Between the front and rear wheels of a small vehicle, a panel hides the chassis on each side. Datum: on the floor midway between the axles; x outward, z up, in mm.

- Outside face at x 390, flush with the body; lower edge near z 158.
- Deck underside at z 432, with 5.5 holes at x 352, y −335, −135, 0, 135 and 335. Screws come from above.
- Two frame tubes, 31.75 square, run outward right under the deck at y ±180 and end at x 387.
- Splash walls inside end at x 385.
- Tyres 400 across and 100 wide, centred at x 345, y ±410, z 200. The tread is crowned: 48 from its middle it has fallen 9, and the shoulder there is rounded to 20. The front ones steer up to 26 degrees about an upright axis at x 270. Rising 25 takes wheel and axis 2 inward.
- End panels begin at y ±410.
- Spray, stones, shoes.
- 200 a year, for left and right.

Left and right can be the same piece if the panel is symmetrical about its middle, so it is: 819 mm long, with an arch of radius 216 at each end, 16 mm outside the tyre at rest. Fully risen, the tread reaches z 425, behind the panel and 5 mm below its top flange. Only the tyre's rounded shoulder then passes the edge of the arch, which comes within about 23 mm of the centre of that 20 mm rounding. This leaves 3 mm clear, running straight or steered, so no tyre larger than 400 x 100, or squarer in the shoulder, may be fitted. Half a millimetre stays open to each end panel.

1.9 mm 5052 is laser cut, folded along the top and painted. The fold is a 52 mm flange under the deck. The two frame tubes lie in its way, so it is divided into three, with 48 mm gaps that leave 8 mm on either side of each tube.

Five 6.4 mm holes take pressed-in M5 nuts, because the screws come from above and no hand fits behind the panel. The outermost nuts hold the narrow strips over the wheels, where the panel narrows to 16 mm above the arch. Cut edges are broken by 0.3 mm.

The model, in build123d:

```python
"""Skirt side."""

from build123d import *

SKIN = 1.9
SKIN_R = 2  # inside radius of its bends
TUBE = 31.75
CLINCH = {4: (5.4, 7.9, 2), 5: (6.4, 8.7, 2), 6: (8.7, 11, 4)}  # hole, body, height
EDGE_BREAK = 0.3  # chamfer on the cut edges of the large sheets that a hand meets; small ones are tumbled
BODY_W = 780
BELT_Z = 432
SIDE_X = BODY_W / 2
WHEELBASE = 820
AXLE_Y = WHEELBASE / 2
TYRE_D = 400
AXLE_Z = TYRE_D / 2
CROSS_Y = 180
SKIRT_Z = 158
ARCH_R = 216
SKIRT_FLANGE = 52
SKIRT_SCREW_IN, ARCH_SCREW_Y = 38, 75  # over each wheel both panels are screwed to the deck, this far from the axle
SIDE_SCREWS = [(a * (SIDE_X - SKIRT_SCREW_IN), y) for a in (-1, 1) for y in (ARCH_SCREW_Y - AXLE_Y, -135, 0, 135, AXLE_Y - ARCH_SCREW_Y)]
BASE = (Align.CENTER, Align.CENTER, Align.MIN)
TOP = (Align.CENTER, Align.CENTER, Align.MAX)
FORE = (0, 1, 0)
SIGNS = (-1, 1)


def shifted(points, by):
    """An open polyline moved sideways, to its left."""
    normals = [(Vector(b) - Vector(a)).normalized().rotate(Axis.Z, 90) for a, b in zip(points, points[1:])]
    pairs = zip([normals[0], *normals], [*normals, normals[-1]])
    return [tuple(Vector(p) + (m + n) * (by / (1 + m.dot(n))))[:2] for p, (m, n) in zip(points, pairs)]


def rounded(corners, plane=Plane.XY):
    """A polygon of corners (x, y) or (x, y, radius)."""
    with BuildSketch(plane) as outline:
        with BuildLine():
            Polyline([c[:2] for c in corners], close=True)
        make_face()
        for x, y, *radius in corners:
            if radius and radius[0]:
                fillet(outline.vertices().sort_by_distance((x, y, 0))[0], radius[0])
    return outline.sketch


def folded(points, t, r, plane=Plane.XY):
    """Section of a folded sheet: one face runs through the points, and the metal lies to their left."""
    left = [(Vector(b) - Vector(a)).cross(Vector(c) - Vector(b)).Z > 0 for a, b, c in zip(points, points[1:], points[2:])]
    near = [0, *(r + t * turn for turn in left), 0]
    far = [0, *(r + t * (not turn) for turn in left), 0]
    return rounded([(*p, q) for p, q in zip(points, near)] + [(*p, q) for p, q in zip(shifted(points, t), far)][::-1], plane)


def discs(points, d, plane=Plane.XY):
    """Round holes or pins of one size."""
    with BuildSketch(plane) as pattern:
        with Locations(*points):
            Circle(d / 2)
    return pattern.sketch


def broken(sheet, edge, t=SKIN, seam=lambda middle: False):
    """A sheet with its cut edges chamfered on both faces. Round holes, which their fittings cover, stay square, and so may a seam."""
    with BuildPart() as panel:
        add(sheet)
        if edge:
            cuts = {face for face in panel.faces() if 2 * face.area < t * sum(e.length for e in face.edges())}
            rims = {e for face in cuts for e in face.edges() if not e.is_closed and not seam(e @ 0.5)}
            chamfer([e for face in panel.faces() if face not in cuts for e in face.edges() if e in rims], edge)
    return panel.part


def arches():
    with BuildSketch(Plane.YZ) as openings:
        with Locations((-AXLE_Y, AXLE_Z), (AXLE_Y, AXLE_Z)):
            Circle(ARCH_R)
            Rectangle(2 * ARCH_R, AXLE_Z, align=(Align.CENTER, Align.MAX))
    return openings.sketch


edge = EDGE_BREAK

length, gap, drop = WHEELBASE - 1, TUBE + 16, SKIN + SKIN_R + 2
with BuildPart() as skirt:
    with Locations((SIDE_X - SKIN / 2, 0, SKIRT_Z)):
        Box(SKIN, length, BELT_Z - SKIRT_Z, align=BASE)
    extrude(arches(), amount=SIDE_X, mode=Mode.SUBTRACT)
    ends = [-length / 2, *[b * CROSS_Y + a * gap / 2 for b in SIGNS for a in SIGNS], length / 2]
    for start, end in zip(ends[::2], ends[1::2]):  # three flanges, with the outriggers between them
        with Locations((SIDE_X, (start + end) / 2, BELT_Z)):
            Box(10, end - start + 6, drop, align=TOP, mode=Mode.SUBTRACT)
        extrude(folded([(SIDE_X, BELT_Z - drop), (SIDE_X, BELT_Z), (SIDE_X - SKIRT_FLANGE, BELT_Z)], SKIN, SKIN_R, Plane.XZ.offset(-start)), amount=end - start, dir=FORE)
    extrude(discs(SIDE_SCREWS[5:], CLINCH[5][0], Plane.XY.offset(BELT_Z)), amount=-SKIN, mode=Mode.SUBTRACT)

result = broken(skirt.part, edge)
```
